A generator's exhaust pipe crosses a sheet-steel wall, and just behind the wall it needs holding up so that its weight doesn't hang on the silencer. Design the piece that carries it.

Measure from the wall's face and the pipe's axis, which is level and square to the wall. The pipe is 63.5 mm and free to grip until 140 mm from the wall, where a band clamp begins. We hold it with a bought saddle clamp: the saddle puts its seat 39.75 mm below the axis, and two M8 legs 71.5 apart go down through whatever it sits on. The wall has two M8 holes, 28 mm either side of the axis and 94.75 below it.

Pipe, bellows and blanket weigh about 3 kg here. Allow 100 N with engine shake. The clamp runs hot. 1,200 a year.

An angle bracket is enough: a shelf under the saddle and one flange down the wall. I cut and fold it from 3 mm stainless 304, because paint or zinc would burn off beside the hot clamp.

The shelf is 110 × 110 mm, with its top 39.75 mm below the pipe's axis. The clamp sits 90 mm from the wall, ahead of the band clamp at 140, and leaves 20 mm of shelf beyond its legs' centres. The flange goes down 75 mm and takes the wall bolts 55 mm below the shelf, 20 from its lower edge.

With 100 N at 90 mm the flange sees 9 N·m. At the wall bolts the two 9 mm holes leave 92 mm of width, so the section is 92 × 3²/6 = 138 mm³ and the stress 65 MPa. That is low enough to do without a gusset, which would be one more piece to cut and weld.

The part in build123d (millimetres):

```python
"""Exhaust stay. Its origin is on the wall's face, at the shelf's top, 39.75 straight below the pipe's axis; x points away from the wall and z up.
HANGER is its place in the whole generator."""

import math
from build123d import *

NEAR, FAR = -1, 1
SIDES = (NEAR, FAR)
X = Vector(1, 0, 0)
Z = Vector(0, 0, 1)
STANDING = (Align.CENTER, Align.CENTER, Align.MIN)
CUT = Mode.SUBTRACT
CLEAR = {4: 4.5, 5: 5.5, 6: 7, 8: 9, 10: 11, 12: 13.5, 16: 18}
SKIN = 2
CORNER_GAP = 0.2  # between two flanges of one piece
EXHAUST_D = 63.5
EXHAUST_Y = 80
SILENCER_Z = 1715
HANGER_L, HANGER_W, HANGER_T, U_BOLT_SPAN, SADDLE_H = 110, 110, 3, EXHAUST_D + 8, 8


def seat(at, out, along=None):
    """A place whose z points along out, and whose x along along."""
    return Plane(origin=at, x_dir=along, z_dir=out).location


def behind(places, grip):
    """Where the nuts of these bolts sit."""
    return [p * Pos(0, 0, -grip) * Rot(180, 0, 0) for p in places]


HANGER = Pos(2 * SKIN, EXHAUST_Y, SILENCER_Z - EXHAUST_D / 2 - SADDLE_H)
HANGER_BOLTS = [HANGER * seat((HANGER_T, s * 28, -55), X) for s in SIDES]
U_BOLT = HANGER * Pos(HANGER_L - 20, 0)
U_BOLT_NUTS = behind([U_BOLT * Pos(0, s * U_BOLT_SPAN / 2) for s in SIDES], HANGER_T)


def rect(x0, x1, y0, y1):
    """An outline whose edges 0 to 3 are bottom, right, top and left."""
    return [(x0, y0), (x1, y0), (x1, y1), (x0, y1)]


def profile(corners):
    """A face from corners (x, y), or (x, y, radius) where one is rounded."""
    points, runs = [Vector(c[0], c[1]) for c in corners], []
    for k, (p, c) in enumerate(zip(points, corners)):
        if len(c) < 3:
            runs.append([p])
            continue
        a, b = (points[k - 1] - p).normalized(), (points[(k + 1) % len(points)] - p).normalized()
        half = math.radians(a.get_angle(b)) / 2
        runs.append([p + a * (c[2] / math.tan(half)), p + (a + b).normalized() * (c[2] / math.sin(half) - c[2]), p + b * (c[2] / math.tan(half))])
    edges = []
    for run, after in zip(runs, runs[1:] + runs[:1]):
        if len(run) > 1:
            edges.append(Edge.make_three_point_arc(*run))
        if (after[0] - run[-1]).length > 1e-6:
            edges.append(Edge.make_line(run[-1], after[0]))
    return Face(Wire(edges))


def pad(plane, corners, depth, mode=Mode.ADD):
    extrude(plane * profile(corners), depth, dir=plane.z_dir, mode=mode)


def holes(place, fasteners, d, depth=12):
    """Holes in the piece that stands at place, under the fasteners' heads."""
    with Locations(*[place.inverse() * p * Pos(0, 0, -depth) for p in fasteners]):
        Cylinder(d / 2, depth, align=STANDING, mode=CUT)


def folded(line, t, radius=None):
    """The section of sheet that lies to the left of line, bent to an inner radius of one thickness unless another is given."""
    points, r = [Vector(p) for p in line], radius or t
    ways = [(b - a).normalized() for a, b in zip(points, points[1:])]
    face, back = [], []
    for p, a, b in zip(points, ways[:1] + ways, ways + ways[-1:]):
        q, turn = p + Z.cross(a + b) * (t / (1 + a.dot(b))), a.cross(b).Z
        radii = ((), ()) if abs(turn) < 1e-9 else ((r + t,), (r,)) if turn > 0 else ((r,), (r + t,))
        face.append((p.X, p.Y, *radii[0]))
        back.append((q.X, q.Y, *radii[1]))
    return face + back[::-1]


def sheet(outline, t, folds, closed=False):
    """Sheet with its outer face on z = 0 and flanges toward -z. folds gives, for an edge of the outline, the corners of its flange as (outward, down).
    Where two flanges meet, the corner is relieved; closed: those of a single leg run on until they all but touch."""
    points = [Vector(p) for p in outline]
    count = len(points)
    ways = [(b - a).normalized() for a, b in zip(points, points[1:] + points[:1])]
    setback = [2 * t * math.tan(math.atan2(folds[k][0][1], folds[k][0][0]) / 2) if k in folds else 0 for k in range(count)]
    flat = [p + (ways[k] * setback[k - 1] - ways[k - 1] * setback[k]) / ways[k - 1].cross(ways[k]).Z for k, p in enumerate(points)]
    corners = [[p - ways[k - 1] * (t / 2), p + ways[k] * (t / 2)] if setback[k] and setback[k - 1] else [p] for k, p in enumerate(flat)]
    pad(Plane.XY.offset(-t), [(p.X, p.Y) for corner in corners for p in corner], t)
    for k, legs in folds.items():
        out, start, following = ways[k].cross(Z), corners[k][-1], (k + 1) % count
        root, length = start + out * setback[k], (corners[following][0] - start).length
        pad(Plane(root, out, ways[k]), folded([(-setback[k] - t, 0), (0, 0), *legs], t), length)
        if closed and len(legs) == 1:
            a, b = ((t / 2 + t * math.tan(math.radians(ways[j - 1].get_angle(ways[j])) / 2) - CORNER_GAP) * (len(corners[j]) > 1) for j in (k, following))
            pad(Plane(root - ways[k] * a, out, ways[k]), rect(-t, 0, 2 * t, legs[0][1]), a + length + b)


def lips(depth, *edges):
    return {k: [(0, depth)] for k in edges}


with BuildPart() as part:
    sheet(rect(0, HANGER_L, -HANGER_W / 2, HANGER_W / 2), HANGER_T, lips(75, 3))
    holes(HANGER, HANGER_BOLTS + U_BOLT_NUTS, CLEAR[8])

result = part.part
```
